Background: the body of a hand-driven sealant gun. It is also the fixed grip, and every mechanism mounts on it. Positions are from the rod's axis and the front flange face.

- Front: an M20 x 1.5 screw clamps a steel washer on a 25 mm spigot, 6.3 mm ahead. A 35 mm wave washer and a 46 mm plastic washer sit behind it.
- Rear: a 10.92 mm sleeve slides on the axis.
- Between them a 21 mm collar, 9 mm thick, travels 7.6 mm. Its tail reaches 22.5 mm down.
- Trigger: 6 mm pivot 36 mm behind and 31 mm below, between cheeks about 9 mm apart. A second rivet rests 41.4 mm behind and 20.3 mm below.
- Holding plate: pivots against supports 71 mm behind and 13 mm above. Its 6.5 mm spring sits 32 mm below. The thumb swings it 6.5° forward, until the 1.5 mm lips of the plastic selector on it meet the frame.
- Hangs from a 10 mm hook.
- Thrust 1,700 N, at times 3,000 N. Rain and dirt.
- 50,000 a year.

The barrel pulls forward on the axis and the pivot pushes back 31 mm lower, so 3,000 N has a moment of 93 N·m about the pivot, most of which bends the frame around the opening for the collar. With this many bosses and seats at 50,000 a year, I die cast the frame in A380 and powder coat it.

The die parts in the middle plane, with a slide from the front for the pocket above the boss, the mouth of the screw's hole and the wave washer's 0.9 mm recess, which the two halves could not release. A 7 mm web joins a hollowed grip, 19 mm wide, to the top bar and flange. The web's opening has rounded corners, and its rear edge stops the second rivet. Even so, I expect local yielding at the lower front corner at 3,000 N.

The pivot boss is 8 mm wide and locates the trigger between its cheeks. Two round lugs on the fin hold the holding plate, a ledge limits its swing and a 4.6 mm peg takes its spring. The fin's 11 mm slot takes the hook. The screw's hole, the 11 mm sleeve bore and the pivot hole are machined, as they need true size and line.

The model, in CadQuery:

```python
"""Frame."""

from math import asin, atan2, cos, degrees, hypot, radians, sin, tan
import cadquery as cq

DRAFT, PLAY = 2, 0.1
ROD_D = 8
PIVOT = (-36, -31)
RIVET_ARM = 12
REST = 27
RIVET_HOLE = 6
RIVET_D = 5.9
DRIVE = (PIVOT[0] - RIVET_ARM * sin(radians(REST)), PIVOT[1] + RIVET_ARM * cos(radians(REST)))
CATCH_HOLE = 8.2
CATCH_LAND = 3.5
LAND_Z = 5
CATCH_COCK = degrees(atan2(CATCH_HOLE, CATCH_LAND) - asin(ROD_D / hypot(CATCH_HOLE, CATCH_LAND)))
CATCH_X = DRIVE[0] + (RIVET_D / 2 + LAND_Z + DRIVE[1] * sin(radians(CATCH_COCK))) / cos(radians(CATCH_COCK))  # the middle of the land
PLATE_X = -67.5
PLATE_T = 3.5
PLATE_HOLE, PLATE_LAND = 8.2, 2.7  # countersunk from behind, down to the land that bites
PIP_Y = -32
COCK = degrees(atan2(PLATE_HOLE, PLATE_LAND) - asin(ROD_D / hypot(PLATE_HOLE, PLATE_LAND)))  # both edges of the land bite
RELEASE = 6.5  # degrees that the thumb swings it
PLATE = cq.Plane((PLATE_X, 0, (PLATE_T - PLATE_LAND) / 2 * sin(radians(COCK))), (0, -1, 0), (-cos(radians(COCK)), 0, sin(radians(COCK))))
LUG_Y, LUG_D, LUG_HALF = 13, 5.5, 6.5
LUG, HINGE, SPRING_SEAT = (PLATE.toWorldCoords((0, y, z)) for y, z in ((LUG_Y, (PLATE_T + LUG_D) / 2), (LUG_Y, 0), (PIP_Y, -PLATE_T / 2)))
SLEEVE_HOLE = 11
SKIN = 1.5
FRONT_Z = -PLATE_T / 2 - PLAY
BACK_X, WALL_X, WINDOW_X, OPEN_X, NOSE_X = -57.5, -54, -18.5, DRIVE[0] - RIVET_D / 2, -58
FIN_HALF, WEB_HALF, HEAD_HALF, GRIP_HALF, WALL_HALF, PAD_HALF = 2.25, 3.5, 7, 9.5, 10, 11.5
HEAD_TOP, WINDOW_TOP, WINDOW_FLOOR, CROWN, ROOT, EDGE = 19.5, 16, -23.5, 2, 1.5, 0.8
FLANGE_D, FLANGE_T, BOSS_D, REAR_BOSS_D, REAR_BOSS_X, STAY_W, STAY_L = 46, 3.5, 25, 16, -45.5, 7.5, 8
PIVOT_BOSS_D, PIVOT_BOSS_HALF = 11, 4  # locates the trigger between its cheeks
SLOT_AT, SLOT_L, SLOT_W = (-37, 29.5), 18.5, 11
CAST_HOLES, CAST_HOLE_D = [(-22.5, 26.5), (-56.5, -57)], 6
LEDGE_Z, LEDGE_T, LEDGE_FRONT, PEG_D, PEG_L = -18, 2.5, -51, 4.6, 3
LEDGE_X = HINGE.x + (HINGE.z - LEDGE_Z) * tan(radians(RELEASE - COCK)) + SKIN - FRONT_Z
STRAP = [(-56.5, -30, 4), (-56.5, -43.5, 14), (-78.5, -64.5, 3.8), (-62.5, -71, 10), (-72, -153, 45), (-64.5, -175, 3.8),
         (-55.5, -166, 3.8), (-61, -159, 2), (-44, -48, 12), (-44, -30, 4)]  # keeps its full width down to the butt
HOLLOW = [(WALL_X, 10, 2), (WALL_X, -40, 7), (-47.5, -45.5, 1.5), (-56, -50, 10), (-71.5, -63, 2), (-57.5, -67.5, 11),
          (-66.5, -151, 35), (-61, -165, 3), (-50, -173, 2), (10, -60, 2), (10, 10, 2)]
WEB = [(-55, -2, 2), (-55, -50, 2), (-64.5, -162, 1.5), (-59.5, -162.5, 1.5), (-41.5, -48, 12), (-18, -33.5, 6), (-1, -21.5, 2), (-1, -2, 2),
       (WINDOW_X + 0.5, -2, 2), (WINDOW_X + 0.5, WINDOW_FLOOR, 3.5), (OPEN_X, WINDOW_FLOOR, 3), (OPEN_X, -2, 2)]
HEAD = [(BACK_X, 0, 1.5), (BACK_X, WINDOW_TOP - 1, 0.5), (NOSE_X, WINDOW_TOP, 1.2), (NOSE_X, HEAD_TOP + 3, 1.2), (-6, HEAD_TOP + 3, 1.2), (-1, HEAD_TOP, 1.2),
        (-1, 0, 1.5), (WINDOW_X, 0, 1.5), (WINDOW_X, WINDOW_TOP, 4), (WALL_X, WINDOW_TOP, 9), (WALL_X, 0, 1.5)]
FIN = [(-71.5, 11, 1), (-72, 14.5, 1), (-43.5, 40, 2), (-26.5, 40, 2), (-1, 21.5, 1), (-1, 17.5, 1), (-40, 17.5, 1), (-44.5, 14, 4), (-44.5, 4, 1), (-56, 4, 1),
       (-56, 7, 1), (-62, 10, 8)]
CAP_END = 4.5
YELLOW_T = 1.5
END_FLOAT = 0.3
WAVE_D = 35
WAVE_H = 1.2
SCREW_THREAD = 20
WAVE_X, CAP_X = END_FLOAT - WAVE_H, END_FLOAT + YELLOW_T
BARREL_X = CAP_X + CAP_END


def outline(corners):
    """A flat counterclockwise wire through (u, v) or (u, v, radius) corners."""
    area = sum(a[0] * b[1] - b[0] * a[1] for a, b in zip(corners, corners[1:] + corners[:1]))
    if area < 0:
        corners = corners[::-1]
    points = [cq.Vector(c[0], c[1]) for c in corners]
    path = cq.Workplane("XY")
    for i, (point, corner) in enumerate(zip(points, corners)):
        radius = corner[2] if len(corner) > 2 else 0
        before = (points[i - 1] - point).normalized()
        after = (points[(i + 1) % len(points)] - point).normalized()
        half_angle = before.getAngle(after) / 2
        reach = radius / tan(half_angle)
        start, end = point + before * reach, point + after * reach
        path = path.lineTo(start.x, start.y) if i else path.moveTo(start.x, start.y)
        if radius:
            middle = point + (before + after).normalized() * (radius / sin(half_angle) - radius)
            path = path.threePointArc((middle.x, middle.y), (end.x, end.y))
    return path.close().val()


def oblong(u0, u1, v0, v1, radius=0):
    return outline([(u0, v0, radius), (u1, v0, radius), (u1, v1, radius), (u0, v1, radius)])


def disc(u, v, d):
    return cq.Wire.makeCircle(d / 2, cq.Vector(u, v, 0), cq.Vector(0, 0, 1))


def turned(corners, plane):
    """A round body about the plane's y, from (r, y) or (r, y, radius) corners."""
    profile = outline(corners).moved(plane.location)
    return cq.Workplane(plane).add(profile).toPending().revolve(360, (0, 0, 0), (0, 1, 0))


def drafted(wire, plane, depth, taper):
    """A flat outline drawn out from a plane, narrowing by the taper."""
    far = wire.offset2D(-abs(depth) * tan(radians(taper)), "intersection")[0]
    body = cq.Solid.makeLoft([wire, far.moved(cq.Location((0, 0, depth)))])
    return cq.Workplane(obj=body.moved(plane.location))


def side_plane(offset=0):
    return cq.Plane.named("XZ", (0, -offset, 0))


def slab(wire, half, edge=EDGE):
    """A side outline that stands out to both sides of the parting, with draft and rounded edges."""
    body = drafted(wire, side_plane(), half, DRAFT).faces("<Y").edges().fillet(edge)
    return body.mirror("XZ", union=True)


def recess(wire, floor=0, rim=0):
    """What the die takes from both sides: right through, or down to a floor with a round root and a broken rim."""
    body = drafted(wire, side_plane(floor), PAD_HALF, -DRAFT)
    if floor:
        body = body.faces(">Y").edges().fillet(ROOT)
        body = body.union(drafted(wire, side_plane(rim - EDGE), EDGE + 0.6, -40))
    return body.mirror("XZ", union=True)


def on_rod(x=0, z=0, back=False):
    """The profile plane of a round piece along the rod, with its y forward or back."""
    return cq.Plane((x, 0, z), (0, 0, 1 if back else -1), (0, -1, 0))


def frame_head():
    """Top bar round the window, fin for a ladder hook, lugs, bosses, and the flange with its stays and spigot."""
    r, h = SLOT_W / 2, (SLOT_L - SLOT_W) / 2
    slot = (
        cq.Workplane("XY", origin=(SLOT_AT[0], SLOT_AT[1], 0))
        .moveTo(-h, -r)
        .lineTo(h, -r)
        .threePointArc((h + r, 0), (h, r))
        .lineTo(-h, r)
        .threePointArc((-h - r, 0), (-h, -r))
        .close()
        .val()
    )
    rear_boss = turned([(0, BACK_X + 1), (REAR_BOSS_D / 2, BACK_X + 1), (REAR_BOSS_D / 2, REAR_BOSS_X - 0.7, EDGE), (0, REAR_BOSS_X)], on_rod())
    flange = turned([(0, WINDOW_X - 1.4), (BOSS_D / 2, WINDOW_X - 0.3, EDGE), (BOSS_D / 2, -FLANGE_T - 1.2, ROOT),
                     (FLANGE_D / 2, -FLANGE_T, EDGE), (FLANGE_D / 2, 0), (WAVE_D / 2 + 0.5, 0), (WAVE_D / 2 + 0.4, WAVE_X, 0.3),
                     (BOSS_D / 2, WAVE_X, 0.15), (BOSS_D / 2 - 0.2, BARREL_X), (0, BARREL_X)], on_rod())
    return (
        slab(outline(HEAD), HEAD_HALF)
        .cut(recess(oblong(NOSE_X - 5, 5, HEAD_TOP, HEAD_TOP + 10, 2), FIN_HALF, HEAD_HALF))
        .union(slab(outline(FIN), FIN_HALF, 0.6))
        .cut(recess(slot))
        .union(slab(disc(LUG.x, LUG.z, LUG_D), LUG_HALF))
        .union(slab(oblong(BACK_X - 0.3, WALL_X + 0.4, -11, 6, 1.3), PAD_HALF))
        .union(rear_boss)
        .union(flange)
        .union(slab(oblong(-STAY_L, WAVE_X - 0.1, -STAY_W / 2, STAY_W / 2, 2.5), FLANGE_D / 2 + 0.5))
    )


def frame_blank():
    """The frame as cast, before the front cores. The front slide also forms the recess in the flange's face."""
    strap = outline(STRAP)
    side = strap.offset2D(-CROWN)[0]
    peg = turned([(0, -1), (PEG_D / 2, -1), (PEG_D / 2, PEG_L - 0.3, EDGE), (0, PEG_L)], on_rod(BACK_X, SPRING_SEAT.z, back=True))
    # crowned back strap and rear wall, hollowed down to the web
    grip = cq.Solid.makeLoft([
        side.moved(side_plane(-GRIP_HALF).location),
        strap.moved(side_plane().location),
        side.moved(side_plane(GRIP_HALF).location),
    ])
    blank = (
        cq.Workplane(obj=grip)
        .faces("|Y").edges().fillet(ROOT)
        .union(slab(oblong(BACK_X, WALL_X + 4, -43, 4, 1.5), WALL_HALF))
        .cut(recess(outline(HOLLOW), WEB_HALF, GRIP_HALF))
        .union(slab(outline(WEB), WEB_HALF, 1))
        .union(slab(disc(*PIVOT, PIVOT_BOSS_D), PIVOT_BOSS_HALF, 0.3))
        .union(frame_head())
        # ledge that stops the release plate, and peg for its spring
        .union(slab(oblong(LEDGE_X, LEDGE_FRONT, LEDGE_Z - LEDGE_T / 2, LEDGE_Z + LEDGE_T / 2, 1.1), PAD_HALF, 0.5))
        .union(peg)
    )
    for x, z in CAST_HOLES:
        blank = blank.cut(recess(disc(x, z, CAST_HOLE_D)))
    return blank


def front_cores():
    """Cored from the front: a pocket that thins the block above the boss, and room for the screw's plain shank"""
    pocket = drafted(oblong(-4, 4, BOSS_D / 2 + 0.5, WINDOW_TOP + 1, 1.8), cq.Plane.named("YZ", (1, 0, 0)), -14, 3)
    shank = turned([(0, -0.8), (SCREW_THREAD / 2 - 1, -0.8), (SCREW_THREAD / 2 + 0.2, 0.4), (SCREW_THREAD / 2 + 0.5, BARREL_X + 1), (0, BARREL_X + 1)], on_rod())
    return pocket.union(shank)


screw_hole = cq.Workplane("YZ").circle(SCREW_THREAD / 2).extrude(3 - WINDOW_X, both=True)
sleeve_hole = cq.Workplane("YZ", origin=(BACK_X, 0, 0)).circle(SLEEVE_HOLE / 2).extrude(CATCH_X - BACK_X, both=True)
rivet_hole = cq.Workplane("XZ").moveTo(*PIVOT).circle(RIVET_HOLE / 2).extrude(HEAD_HALF, both=True)

result = frame_blank().cut(front_cores()).cut(screw_hole).cut(sleeve_hole).cut(rivet_hole)
```
